Design the surround that parts mains equipment from water tanks in a drinks kiosk. It stands on a vertical panel. Measure across from the panel's centreline, up from the surround's underside and out from the panel.

- Equipment reaches 275 mm to each side and 72 mm out.
- Panel threads, M4: ±292 mm across, 60 and 470 mm up.
- Removable front covers lie 84 mm out. Their M4 screws are at ±292 mm, 100, 223, 278 and 430 mm up.
- A separate top cover takes two M4 screws a side, 485 mm up, 22 and 62 mm out.
- A 22 mm mains switch goes through the right side, seen from the front, 190 mm up and 54 mm out.
- Leads leave downward through two 50 mm bushes and one 30 mm bush. Warm equipment needs air from below.
- Drips may fall from above. 150 a year.

One sheet can form both sides and the floor, with no seam where water collects. I laser-cut it from 1.5 mm galvanised steel and fold it to a U, 566 mm wide, 495 mm high and 84 mm deep. That leaves 12 mm in front of the deepest equipment. The zinc protects it without paint.

Flanges turn outward by 17 mm at the back and front, so the screws to the panel and the front covers stay outside the enclosed space. The back flanges have 5.5 mm holes, which give the M4 screws some play. The front flanges and the upper sides have 5.4 mm holes for clinch nuts, as 1.5 mm of sheet is too thin for a useful M4 thread. Relief slots end each flange.

The floor has the three bush holes and three groups of seven air slots. Each slot is 5 mm wide, too narrow for a finger. The top stays open for its separate cover.

CAD program (FreeCAD, mm):

```python
"""Box wall. It is drawn from the kiosk's origin: the panel's face lies at x = -396, with x out of the panel, its centreline at y = 0 and the wall's underside at z = 300."""

import math
import FreeCAD as App
import Part
from FreeCAD import Vector

CLEAR = {3: 3.4, 4: 4.5, 5: 5.5, 6: 6.6}
SKIN_T = 1.5
PLATE = 2
TUBE = 40
POST_X = 418
CLINCH_HOLE = 5.4
BUTTON_M = 22
BOX_HALF = 283
BOX_Z = (300, 795)
BOX_DEPTH = 84
BOX_FLANGE = 17
ISOLATOR_AT = (-342, 490)
LID_SPLIT = 548
SMALL_PORT = 30
LARGE_PORT = 50
BOX_PORTS = [(LARGE_PORT, (-352, -10)), (LARGE_PORT, (-352, 50)), (SMALL_PORT, (-340, 130))]  # in the electrical box's floor; the small one is for the mains


def grid(xs, ys):
    return [(x, y) for x in xs for y in ys]


def both(v):
    return -v, v


def outline(points, radii):
    """A closed face through the points; radii rounds the right-angled corners of those numbers."""
    corners = []
    for k, p in enumerate(points):
        r = radii.get(k, 0)
        a, b = [(points[(k + n) % len(points)] - p).normalize() for n in (-1, 1)]
        corners.append((p + a * r, p + (a + b) * (r * (1 - math.sqrt(0.5))), p + b * r))
    edges = []
    for k, (start, middle, end) in enumerate(corners):
        edges.append(Part.LineSegment(corners[k - 1][2], start).toShape())
        if k in radii:
            edges.append(Part.Arc(start, middle, end).toShape())
    return Part.Face(Part.Wire(edges))


def folded(points, t, normal):
    """The section of a sheet folded square to the left of the points, seen against the normal; inside radii are t."""
    ways = [(b - a).normalize() for a, b in zip(points, points[1:])]
    left = [normal.cross(w) for w in ways]
    mitres = [left[0], *(a + b for a, b in zip(left, left[1:])), left[-1]]
    other = [p + m * t for p, m in zip(points, mitres)]
    corners = {}
    for k in range(1, len(points) - 1):
        corners[k] = 2 * t
        corners[2 * len(points) - 1 - k] = t
    return outline([*points, *other[::-1]], corners)


def bore(d, at, way):
    """A cutter through one thickness of the sheet."""
    return Part.makeCylinder(d / 2, SKIN_T, at, way)


HALF_TUBE = TUBE / 2
X = Vector(1, 0, 0)
Y = Vector(0, 1, 0)
Z = Vector(0, 0, 1)
PANEL_X = -POST_X + HALF_TUBE
BOX_BACK, BOX_FRONT = PANEL_X + PLATE, PANEL_X + PLATE + BOX_DEPTH
BOX_SCREWS, LOWER_LID_SCREWS, UPPER_LID_SCREWS = (grid(both(BOX_HALF + 9), zs) for zs in ((BOX_Z[0] + 60, BOX_Z[1] - 25), (BOX_Z[0] + 100, LID_SPLIT - 25), (LID_SPLIT + 30, BOX_Z[1] - 65)))
BOX_LID_SCREWS = LOWER_LID_SCREWS + UPPER_LID_SCREWS


def air_slots(x, y, z, t):
    """Seven slots, too narrow for a finger, from z up through the sheet."""
    slots = []
    for step in range(-27, 28, 9):
        mid = y + step
        points = [Vector(x - 27, mid - 2.5, z), Vector(x + 27, mid - 2.5, z), Vector(x + 27, mid + 2.5, z), Vector(x - 27, mid + 2.5, z)]
        slots.append(outline(points, {k: 2.4 for k in range(4)}).extrude(Z * t))
    return slots


def make_box_wall():
    (low, high), inner, outer, bend = BOX_Z, BOX_HALF - SKIN_T, BOX_HALF + BOX_FLANGE, 2 * SKIN_T + 1
    back, front = [(BOX_BACK, outer), (BOX_BACK, inner), (BOX_BACK + bend, inner)], [(BOX_FRONT - bend, inner), (BOX_FRONT, inner), (BOX_FRONT, outer)]
    # with its lid it parts all 230 V terminals from the tanks and hoses
    section = [Vector(BOX_BACK, y, z) for y, z in ((-BOX_HALF, high), (-BOX_HALF, low), (BOX_HALF, low), (BOX_HALF, high))]
    part = folded(section, SKIN_T, X).extrude(X * BOX_DEPTH)
    for side in (-1, 1):
        for flange, screws_at in ((back, BOX_SCREWS), (front, BOX_LID_SCREWS)):
            part = fold_return(part, [(x, side * y) for x, y in flange][::side], (screws_at[0][1] - 15, screws_at[-1][1] + 15))

    holes = [bore(CLEAR[5], Vector(BOX_BACK, y, z), X) for y, z in BOX_SCREWS]
    holes += [bore(CLINCH_HOLE, Vector(BOX_FRONT - SKIN_T, y, z), X) for y, z in BOX_LID_SCREWS]
    for side in (-1, 1):
        for x in both(20):
            holes.append(bore(CLINCH_HOLE, Vector(BOX_BACK + BOX_DEPTH / 2 + x, side * BOX_HALF, high - 10), Y * -side))
    holes.append(bore(BUTTON_M + 0.4, Vector(ISOLATOR_AT[0], BOX_HALF, ISOLATOR_AT[1]), Y * -1))
    for d, (x, y) in BOX_PORTS:
        holes.append(bore(d, Vector(x, y, low), Z))
    for y in (-210, -130, 220):
        holes += air_slots(BOX_BACK + BOX_DEPTH / 2, y, low, SKIN_T)
    return part.cut(holes).removeSplitter()


def fold_return(part, points, heights):
    """A return along part of a sheet's edge, with a relief slot at each end."""
    xs, ys = [p[0] for p in points], [p[1] for p in points]
    relief = Part.makeBox(max(xs) - min(xs), max(ys) - min(ys), heights[1] - heights[0] + 4, Vector(min(xs), min(ys), heights[0] - 2))
    flange = folded([Vector(x, y, heights[0]) for x, y in points], SKIN_T, Z).extrude(Z * (heights[1] - heights[0]))
    return part.cut(relief).fuse(flange).removeSplitter()


result = make_box_wall()
Part.show(result)
```
